- Carries the front swivel castor of a 75 kg robot below its steel base plate.
- Datum: the castor's swivel axis, at the base plate's underside.
- The castor's top plate lies 47 mm below datum. It is 77 mm wide and 67 mm long, with four M6 screws from below on 61.5 x 53 mm.
- The wheel touches the floor 42 mm off the swivel axis, in any direction.
- Worst load: 500 N upward at the wheel, in a hard stop.
- Sensor leads on both sides limit it to 53 mm from the middle.
- Carpeted, dry rooms.
- 12 needed a year.

The seat has to bridge 47 mm between two flat faces, so a plain U does it: a web for the castor and two legs welded to the base. It is 6 mm S235, cut and bent twice.

The bends set the width. Each has a 12 mm outside radius, so a U of 104 mm leaves an 80 mm flat for the 77 mm castor plate and stays inside the 53 mm on each side. The web's 6 mm also takes the M6 threads, so no nuts are needed inside the U.

With the castor turned sideways, one leg takes 250 N plus 500 x 42/98, or 464 N. The screws sit 18 mm in from the leg's middle, which gives 8.5 N m. Across the 54 mm left between the holes that is about 26 MPa.

CAD program (CadQuery, mm):

```python
"""Castor seat. z = 0 is its face on the castor's top plate, 47 below the brief's datum; z points up, to the base plate."""

import cadquery as cq

CHASSIS_Z = 165
FRONT_CASTOR_H = 118
FRONT_CASTOR_HOLES = (61.5, 53)
SEAT_W = 104
SEAT_L = 66
SEAT_T = 6

t, top = SEAT_T, CHASSIS_Z - FRONT_CASTOR_H

channel = (
    cq.Workplane("XY")
    .box(SEAT_W - 2 * t, SEAT_L, top - t, centered=(True, True, False))
    .edges("|Y and <Z")
    .fillet(t)
    .translate((0, 0, t))
)

seat = (
    cq.Workplane("XY")
    .box(SEAT_W, SEAT_L, top, centered=(True, True, False))
    .edges("|Y and <Z")
    .fillet(2 * t)
    .cut(channel)
    .faces("<Z")
    .workplane(origin=(0, 0, 0))
    .rarray(*FRONT_CASTOR_HOLES, 2, 2)
    .hole(6)
)

result = seat
```
